A belt tensioner's arm swings through 30° on this shaft, which turns with it in two bought bushes of 20 mm bore that ask for an f7 journal. The bushes' flanges face outwards, and their outer faces are 51 mm apart. Taking the lower face as zero, the engine's surface lies at -3.5 mm, and the recess there is 31 mm in diameter. The arm's hub has a 16 mm hole and is 11.3 mm thick. It must sit above the upper flange with 0.2 mm of end play and stay on for good. The belt pulls sideways with 566 N at 77.5 mm height, and a spring lifts the arm lightly. The maker needs 150,000 a year.

The end play should not depend on how hard the arm is pressed on, so a shoulder sets it. The journal is 51.2 mm long, 0.2 mm more than the bushes' faces, and the hub stops there.

Above the shoulder a knurled 16.04 mm tip is pressed into the 16 mm hole, and its end is riveted over to 20 mm diameter. The journal is 19.97 mm, for 0.03 mm of nominal play. Below, a head of 30 x 3 mm bears on the lower flange against the spring's lift and stays at least 0.3 mm clear of the engine, end play included.

Bending is mild: at the shoulder, 566 N x 26.3 mm / 402 mm³ = 37 MPa. Head and stepped tip suit cold heading in 23MnB4. The journal is then induction hardened and ground together with the head's face and the shoulder. The tip is left soft, because it has to be riveted.

The part in FreeCAD (millimetres):

```python
"""Pivot shaft. The hub is pressed down to the shoulder, which sets the end play, and the tip is riveted over it."""

import math

import FreeCAD as App
import Part
from FreeCAD import Vector

BOSS_Z = 53
BUSH_SEAT_Z = 5
HUB_TOP = 66
SHAFT_D, SHAFT_PLAY, TIP_D, TIP_TIGHT, HEAD_R, HEAD_T, RIVET_R, RIVET_T = 20, 0.03, 16, 0.04, 15, 3, 10, 1.5  # journal f7
BUSH_FLANGE = 1.5
END_PLAY = 0.2
HUB_Z = BOSS_Z + BUSH_FLANGE + END_PLAY
SHAFT_Z = BUSH_SEAT_Z - BUSH_FLANGE
JOURNAL_L, SHAFT_L = HUB_Z - SHAFT_Z, HUB_TOP - SHAFT_Z


def shaft_skin(stock=0):
    """The shaft's outline from its head over the shoulder to the top of the hub; stock is left on the ground faces."""
    journal, tip = (SHAFT_D - SHAFT_PLAY) / 2 + stock, (TIP_D + TIP_TIGHT) / 2  # the knurled tip is drawn plain
    shoulder, edge, root = JOURNAL_L + stock, 0.4 + 2 * stock, 0.3
    return [(0, -HEAD_T), (HEAD_R - 0.4, -HEAD_T), (HEAD_R, 0.4 - HEAD_T), (HEAD_R, -0.4), (HEAD_R - 0.4 - stock, stock), (journal + root, stock),
            (journal, stock + root), (journal, shoulder - edge), (journal - edge, shoulder), (tip, shoulder), (tip, SHAFT_L)]


outline = [Vector(r, 0, z) for r, z in shaft_skin() + [(RIVET_R, SHAFT_L), (RIVET_R, SHAFT_L + RIVET_T - 1)]]
rivet_top = Vector(RIVET_R - 1, 0, SHAFT_L + RIVET_T)
arc_mid = Vector(RIVET_R - 1 + math.sqrt(0.5), 0, SHAFT_L + RIVET_T - 1 + math.sqrt(0.5))

skin = Part.makePolygon(outline)
rounding = Part.Arc(outline[-1], arc_mid, rivet_top).toShape()
closing = Part.makePolygon([rivet_top, Vector(0, 0, SHAFT_L + RIVET_T), outline[0]])
profile = Part.Face(Part.Wire(skin.Edges + [rounding] + closing.Edges))

result = profile.revolve(Vector(0, 0, 0), Vector(0, 0, 1), 360)
Part.show(result)
```
